One piece must join a safety shutter to its guide block and to the nut of its lifting screw, and also trip its two position switches. Datum: centre of the block's mounting face, with the shutter in front of it and the rail behind; left and right are as seen from the rail's side.

- Block: four M3 threads, 20 mm across by 15 mm high.
- Shutter: a flat tongue lies against this piece, held by three M3 screws on the centre line at -22, +3 and +28 mm height.
- Nut: axis 42 mm to the right and 41 mm behind. Its flange's top is at +17.5 mm, with a 10.2 mm neck above it and two M3 threads on a 16 mm circle, front and rear.
- Switches: active discs of 8 mm, 19.5 mm to the left, faces 3 mm behind the datum plane. The safety switch is at -11 mm with the shutter shut, and must drop out within 11 mm of lift. The other is at +6 mm with it open. The safety switch is sure to 4 mm on mild steel, less on other metals.

The screw pushes with up to 60 N. 150 a year, in dry air.

The switch decides the material: across a 3 mm gap only mild steel is sure. So it is S235, 3 mm, cut by laser, folded once and zinc plated.

An upright plate lies between block and shutter. The four block screws are countersunk, because the shutter lies flat against this face, and the three shutter screws go into M3 threads in the plate. A narrow tab upward and a foot downward reach the outer two.

To the left the plate widens into the switches' target. Its lower edge is at -16 mm, and the safety disc's top at -7 mm, so 9 mm of lift uncovers it.

To the right the top folds backward over the nut's flange, with a 10.4 mm hole for the neck. This flange is 28 mm wide. At the fold, 60 N × 41 mm = 2,460 N mm over 42 mm³ give 59 MPa, a quarter of the steel's yield.

CAD program (build123d, mm):

```python
"""Shutter bracket, drawn where it stands in the tower with the shutter shut.

The brief's datum is at (230, 0, 1204); its front is -x, its right is +y, and z is up.
"""

import math
from build123d import *

def local(at, angle, u, t=0):
    """The point u along the direction angle from at, and t to the left of it."""
    c, s = math.cos(math.radians(angle)), math.sin(math.radians(angle))
    return (at[0] + u * c - t * s, at[1] + u * s + t * c)


def polar(r, angle, t=0):
    return local((0, 0), angle, r, t)


def ring(circle, count, first=0, at=(0, 0)):
    return [local(at, first + 360 * k / count, circle / 2) for k in range(count)]


def grid(at, dx, dy):
    return [(at[0] + i * dx / 2, at[1] + j * dy / 2) for i in (-1, 1) for j in (-1, 1)]


def heading(a, b):
    return math.degrees(math.atan2(b[1] - a[1], b[0] - a[0]))


def meet(a, angle_a, b, angle_b):
    """Where the line through a meets the line through b."""
    across = polar(1, angle_b + 90)
    run = ((b[0] - a[0]) * across[0] + (b[1] - a[1]) * across[1]) / math.cos(math.radians(angle_a - angle_b - 90))
    return local(a, angle_a, run)


def shifted(line, d):
    """The same run of straights, d to the left."""
    ways = [heading(a, b) for a, b in zip(line, line[1:])]
    corners = [meet(local(p, a, 0, d), a, local(p, b, 0, d), b) for p, a, b in zip(line[1:], ways, ways[1:])]
    return [local(line[0], ways[0], 0, d), *corners, local(line[-1], ways[-1], 0, d)]


TABLE_AT = (400, 0)
SHUTTER_R = 173
SHUTTER_PEAK = 1240
PEAK_SCREWS = [(0, z) for z in (1182, 1207, 1232)]
SHUTTER_X = TABLE_AT[0] - SHUTTER_R
BLOCK_Y = 20
SHORT_BLOCK = (34.7, 15)
BRACKET_T = 3
MAST_SIDE = -44
SHUTTER_BLOCK_Z = 1204
BRACKET_Z = 1188
BRACKET_FOOT = (12, 1177)
SHUTTER_MOTOR = (271, 42)
SHUTTER_NUT_Z = 1218
SHUTTER_NUT_T = 3.5
SHUTTER_NUT_HOLES = ring(16, 2)
CLEAR = {2: 2.4, 3: 3.4, 4: 4.5, 5: 5.5, 6: 6.6, 8: 9}
LOW = (Align.CENTER, Align.CENTER, Align.MIN)


def moved(points, at, angle=0):
    return [local(at, angle, *p) for p in points]


def outline(points):
    """A polygon; a third number rounds that corner."""
    with BuildSketch() as sketch:
        Polygon(*[p[:2] for p in points], align=None)
        for x, y, *radius in points:
            if radius:
                fillet(sketch.vertices().sort_by_distance((x, y, 0))[0], radius[0])
    return sketch.sketch


def folded(line, t, r=None):
    """The section of a sheet that lies left of line; its bends have the radius r inside, or one thickness."""
    r = r or t
    left = [(heading(b, c) - heading(a, b)) % 360 < 180 for a, b, c in zip(line, line[1:], line[2:])]
    other = shifted(line, t)
    near = [line[0], *[(*p, r + t * turn) for p, turn in zip(line[1:], left)], line[-1]]
    far = [other[0], *[(*p, r + t - t * turn) for p, turn in zip(other[1:], left)], other[-1]]
    return outline(near + far[::-1])


def raised(sketch, z0, z1, mode=Mode.ADD, plane=Plane.XY):
    extrude(plane.offset(z0) * sketch, amount=z1 - z0, dir=plane.z_dir, mode=mode)


def boss(d, z0, z1, points=((0, 0),), plane=Plane.XY, mode=Mode.ADD):
    with Locations(*[plane.location * Pos(*p, z0) for p in points]):
        Cylinder(d / 2, z1 - z0, align=LOW, mode=mode)


def holes(d, z0, z1, points=((0, 0),), plane=Plane.XY):
    boss(d, z0, z1, points, plane, Mode.SUBTRACT)


def countersunk(m, depth, points, plane):
    """Holes for ISO 10642 screws that go down from the plane."""
    with Locations(*[plane.location * Pos(*p) for p in points]):
        CounterSinkHole(CLEAR[m] / 2, 1.12 * m, depth, 90)
    holes(CLEAR[m], -depth, 0, points, plane)


def upright(at, angle):
    """An upright plane through at, whose x runs along angle and whose y is the height; it faces to the right."""
    return Plane((*at, 0), x_dir=(*polar(1, angle), 0), z_dir=(*polar(1, angle - 90), 0))


SHUTTER_BLOCK_HOLES = grid((0, SHUTTER_BLOCK_Z), BLOCK_Y, SHORT_BLOCK[1])
NUT_SEAT = SHUTTER_NUT_Z + SHUTTER_NUT_T

x, y, head = *SHUTTER_MOTOR, NUT_SEAT + BRACKET_T
with BuildPart() as part:
    raised(folded([(x + 14, head), (SHUTTER_X, head), (SHUTTER_X, head - 10)], BRACKET_T), -y - 14, 14 - y, plane=Plane.XZ)
    tab = [(5, head - 7, 2), (5, SHUTTER_PEAK - 4, 3), (-5, SHUTTER_PEAK - 4, 3), (-5, head - 7, 2)]
    half, low = BRACKET_FOOT
    foot = [(-half, BRACKET_Z, 2), (-half, low, 3), (half, low, 3), (half, BRACKET_Z, 2)]
    raised(outline([(MAST_SIDE, BRACKET_Z, 3), *foot, (y + 14, BRACKET_Z, 3), (y + 14, head - 7), *tab, (MAST_SIDE, head - 7, 3)]), SHUTTER_X, SHUTTER_X + BRACKET_T, plane=Plane.YZ)
    countersunk(3, BRACKET_T, SHUTTER_BLOCK_HOLES, upright((SHUTTER_X, 0), -90))
    holes(3, SHUTTER_X, SHUTTER_X + BRACKET_T, PEAK_SCREWS, Plane.YZ)
    holes(10.4, NUT_SEAT, head, [SHUTTER_MOTOR])
    holes(CLEAR[3], NUT_SEAT, head, moved(SHUTTER_NUT_HOLES, SHUTTER_MOTOR))

result = part.part
```
